The rollers of an omnidirectional wheel turn freely on fixed shafts, but driving also pushes them along those shafts. Design the thrust piece for a roller's end.

- The shaft is 25 mm thick and steps down to 20.03 mm for its last 6 mm. Its end lies against a cast pad 25 mm across.
- The roller's steel core ends 0.2 mm short of the step. Its end face runs from 33 to 39 mm across; a sealed needle bearing lies 1 mm deeper inside.
- Thrust: at the wheel's peak torque of 750 N m and radius of 203 mm, with rollers at 45 degrees, 5.2 kN on one end.
- The piece must stay still on the shaft while the core rubs on it.
- No regreasing. Dusty floors.
- 768 a year.

The core pushes on a ring between 33 and 39 mm, but the pad behind is only 25 mm across. The thrust piece must therefore bridge outward from the pad, and it is loaded in bending as well as in wear.

I make it a plain collar, 40 mm outside, 20 mm inside and 6 mm thick. It fills the shaft's step and ends flush with the shaft. The bending stress at 5.2 kN is about 125 MPa, an estimate still to be tested.

Phosphor bronze carries that and runs against the steel core with little grease. The rubbing face is 339 mm², so the peak pressure is 15 MPa. The 20 mm bore is pressed on the 20.03 seat, which keeps the collar from turning, so all the wear stays on the one face that is meant for it. Bar turning suits so simple a ring, with 0.5 mm chamfers on its edges.

The part in build123d (millimetres):

```python
"""Roller washer."""

from build123d import *

THRUST_ID, THRUST_OD, THRUST_T = 20, 40, 6  # bronze collars, pressed on the shaft; they bridge from core to pad with 5.2 kN at 125 MPa


def stepped(z, *steps, edge=1, inside=False):
    """Points (d, z) along steps (d, length) that start at z, with each exposed corner chamfered."""
    way, points = -1 if inside else 1, []
    for k, (d, length) in enumerate(steps):
        first, last = (not 0 <= j < len(steps) or way * (d - steps[j][0]) > 2 * edge for j in (k - 1, k + 1))
        points += [(d - way * 2 * edge, z), (d, z + edge)] if first else [(d, z)]
        z += length
        points += [(d, z - edge), (d - way * 2 * edge, z)] if last else [(d, z)]
    return points


THRUST_OUTSIDE, THRUST_INSIDE = stepped(0, (THRUST_OD, THRUST_T), edge=0.5), stepped(0, (THRUST_ID, THRUST_T), edge=0.5, inside=True)
outside = THRUST_OUTSIDE
inside = THRUST_INSIDE

inside = inside or [(0, outside[0][1]), (0, outside[-1][1])]
with BuildPart() as body:
    with BuildSketch(Plane.XZ):
        Polygon(*[(d / 2, z) for d, z in [*outside, *inside[::-1]]], align=None)
    revolve(axis=Axis.Z)

result = body.part
```
